- Two of these guide a mop drawer that is pushed by hand into a tunnel under a floor cleaning robot, from the robot's right.
- The tunnel's steel walls are 155 mm apart. The drawer hangs by the edges of its roof, a stainless sheet 2 mm thick, 146 wide and 388 long.
- At the front wall the sheet lies on the rail. At the rear wall it must be free to sink 8 mm and rise 12 from its normal height, so that the sponge follows the floor.
- At the rails' height the drawer's body begins 10.5 mm from the front wall. Its end blocks reach to 6 mm from it, but lie 6.7 mm below the front rail.
- On the way in, the rails must lift the drawer, which starts with its sponge on the floor.
- The drawer weighs about 4.5 kg.
- Wet, with mild cleaner; no grease.
- A 16 W UVC lamp burns in the tunnel above the drawer, its axis 46 mm from the front rail and 91 from the rear one.
- One part for both walls: 1,000 a year.

Acetal slides on stainless sheet without grease and doesn't rust, but UVC makes it chalk and crack, and the lamp shines on both rails. Rails of acetal won't last there, so these are of PVDF, which stands UVC and mild cleaner and also slides without grease. A rail weighs 169 g, 35 more than in acetal, and its material costs several times as much. The section isn't a stock profile; it is milled from sheet, with no mould.

The section is 10 mm deep, inside the 10.5 available, and 43 high. Its slot is 22 high: 2 for the sheet, 8 down and 12 up. With 4 mm left as a back, the sheet's edge laps the lip by 5.5 mm. All 44 N on 30 mm of lip gives 44 × 6 / 245 = 1.1 MPa. The 4 mm back is bent harder: 44 × 8 / 80 = 4.4 MPa, and the pull adds 44 / 120 = 0.4. These 4.8 MPa are a tenth of PVDF's yield strength of about 50.

The ends are sawn on a slant, both upward and outward from the wall. The lower lip thus becomes a ramp of 40 degrees that lifts the sheet's edge, and the mouth widens to lead it in. Both ends are cut alike, so the same rail, turned round and set 7.7 mm lower, serves the rear wall. Four 2.3 mm pilots in the thick upper part take screws through the wall.

The model, in OpenSCAD:

```openscad
// Drawer rail, of PVDF, which stands the lamp's UVC. Its ends are cut on the slant both ways, so that they lift the edge of the drawer's roof and lead it in.

$fn = 96;
eps = 0.01;

MOP_T = 2;
// the roof's front edge lies on its rail and its rear edge floats: the drawer's weight presses the sponge, which follows the floor 4 down
MOP_RISE = 12;
MOP_DROP = 8;
GUIDE_RAIL = [10, 43];
RAIL_LIP = 7;
RAIL_BACK = 4;
RAIL_HALF = 192;
RAIL_LEAD = 50;
GUIDE_RAIL_SCREWS = [-105, -35, 35, 105];
RAIL_SCREW_Z = 36;
RAIL_PILOT = 2.3;

module rail_section() {
    width = GUIDE_RAIL[0];
    height = GUIDE_RAIL[1];
    high = RAIL_LIP + MOP_DROP + MOP_T + MOP_RISE;
    polygon([
        [0, 0], [width, 0], [width, RAIL_LIP], [RAIL_BACK, RAIL_LIP],
        [RAIL_BACK, high], [width, high], [width, height], [0, height]
    ]);
}

// All that lies beyond the slanted left end.
module lead() {
    slope = tan(RAIL_LEAD);
    translate([RAIL_HALF, 0, 0])
        multmatrix([
            [1, -slope, -slope, 0],
            [0, 1, 0, 0],
            [0, 0, 1, 0],
            [0, 0, 0, 1]
        ])
            translate([0, -1, -1])
                cube([RAIL_HALF, GUIDE_RAIL[0] + 2, GUIDE_RAIL[1] + 2]);
}

module rail() {
    difference() {
        rotate([90, 0, 90])
            linear_extrude(2 * (RAIL_HALF + 1), center = true)
                rail_section();

        lead();
        mirror([1, 0, 0]) lead();

        for (x = GUIDE_RAIL_SCREWS)
            translate([x, -eps, RAIL_SCREW_Z])
                rotate([-90, 0, 0])
                    cylinder(d = RAIL_PILOT, h = GUIDE_RAIL[0] + 2 * eps);
    }
}

rail();
```
